Please design the operator's panel at the top of the coater's 19-inch rack. Forty a year.

Datum: the rack's centre line, at the height of the lower fixing screws. The M6 screws are 465 mm apart, at heights 0 and 146.05. The rack angles lie 3 mm behind the front of the posts, which are 490 mm apart. The panel below ends at −16.3, and a frame rail begins at 155.5.

It carries these, by body size and centre:
- touchscreen, 190 × 136 mm, 0.6 kg, (−86, 72.5)
- temperature controller, 45 × 45 mm, (168, 115.5)
- breaker nose, 36 × 45 mm, (168, 40.5)
- two 16 mm push buttons, (57, 41.5) and (107, 41.5)
- 16 mm buzzer, (107, 116.5)

Behind, two 8 mm studs at (138, 40.5) and (198, 40.5) carry the breaker's rail, and a third at (198, 3.5) an earth lead. None may show in front.

This is a flat plate with accurate openings, so laser cutting gives it its shape. At 3 mm thick it comes flush with the posts, since the rack angles lie that far back.

The outline is 483 × 170 mm. It leaves 0.8 mm to the panel below and 1 mm to the rail above. Four 7 mm holes give the M6 screws some play.

Each rectangular opening is 0.4 mm larger than the body that passes through it. The round ones are 16.2 mm. Above the touchscreen a strip 13.8 mm wide remains, enough for its 0.6 kg.

Aluminium 5052 takes welded studs, so breaker and earth lead can be fixed at the back with no screw heads in front. The breaker's studs stand 7.8 mm clear of its opening. The panel is powder coated after the studs are on, with these masked, because paint under the earth lead would insulate it.

The model, in build123d:

```python
"""Control panel. The origin is the middle of its front face, with x to the right, y up and z out to the front.
The brief's datum lies at y = -69.5. Heights in the constants count from the floor, where the datum is at 808.5."""

from build123d import *

PROFILE = 40
FRAME_TOP = 1004
BAY_TOP = FRAME_TOP - PROFILE
RACK_WIDE, RACK_HOLE_X, RACK_T, RACK_SEAM = 483, 232.5, 3, 0.8
RACK_UNIT, UNIT_HOLES, RACK_ZERO, RACK_TOP = 44.45, (6.35, 22.225, 38.1), 237, BAY_TOP - 1
BAY_UNITS = {"control": (12.5, 16.5), "blank": (9, 12.5), "rf": (6, 9), "dc 1": (4, 6), "dc 2": (2, 4), "gauge": (0, 2), "turbo": (-2.5, 0)}
BAYS = {bay: (RACK_ZERO + low * RACK_UNIT + RACK_SEAM / 2, min(RACK_ZERO + top * RACK_UNIT - RACK_SEAM / 2, RACK_TOP)) for bay, (low, top) in BAY_UNITS.items()}
CASE_WIDE = 430
CASE_IN = 4
SCREEN_AT = (-86, 881)
SCREEN_CUT = (190, 136)
CONTROLLER_AT, CONTROLLER_CUT = (168, 924), (45, 45)
BREAKER_AT, BREAKER_CUT = (168, 849), (36, 45)
BUTTONS_AT, BUZZER_AT = [(57, 850), (107, 850)], (107, 925)
BOTH, MIDDLE, CUT = (-1, 1), [(0, 0)], Mode.SUBTRACT


def rod(d, z0, z1, points=MIDDLE, on=Plane.XY, mode=Mode.ADD):
    with BuildSketch(on.offset(z0)) as sketch:
        with Locations(*points):
            Circle(d / 2)
    extrude(sketch.sketch, z1 - z0, dir=on.z_dir, mode=mode)


def bore(d, z0, z1, points=MIDDLE, on=Plane.XY):
    rod(d, z0, z1, points, on, CUT)


def pad(wide, high, z0, z1, points=MIDDLE, r=0, on=Plane.XY, mode=Mode.ADD):
    with BuildSketch(on.offset(z0)) as sketch:
        with Locations(*points):
            RectangleRounded(wide, high, r) if r else Rectangle(wide, high)
    extrude(sketch.sketch, z1 - z0, dir=on.z_dir, mode=mode)


def bay_high(bay):
    return BAYS[bay][1] - BAYS[bay][0]


def holes_between(low, top):
    """The holes of the standard pattern that leave a web to both edges."""
    return [z for u in range(-3, 17) for hole in UNIT_HOLES if low + 5 < (z := RACK_ZERO + u * RACK_UNIT + hole) < top - 5]


EAR_Z = {bay: [holes_between(*edges)[k] for k in (0, -1)] for bay, edges in BAYS.items()}


def rack_panel(bay, deep=0):
    """A rack panel; if a depth is given, an instrument's case stands behind it. This panel has none."""
    pad(RACK_WIDE, bay_high(bay), -RACK_T, 0, r=1.5)
    bore(7, -RACK_T, 0, [(s * RACK_HOLE_X, z - sum(BAYS[bay]) / 2) for s in BOTH for z in EAR_Z[bay]])
    if deep:
        pad(CASE_WIDE, bay_high(bay) - 2 * CASE_IN, -deep, -RACK_T, r=2)


middle = Plane((0, -sum(BAYS["control"]) / 2, 0))
with BuildPart() as part:
    rack_panel("control")
    for point, (wide, high) in ((SCREEN_AT, SCREEN_CUT), (CONTROLLER_AT, CONTROLLER_CUT), (BREAKER_AT, BREAKER_CUT)):
        pad(wide + 0.4, high + 0.4, -RACK_T, 0, [point], on=middle, mode=CUT)
    bore(16.2, -RACK_T, 0, [*BUTTONS_AT, BUZZER_AT], middle)

result = part.part
```
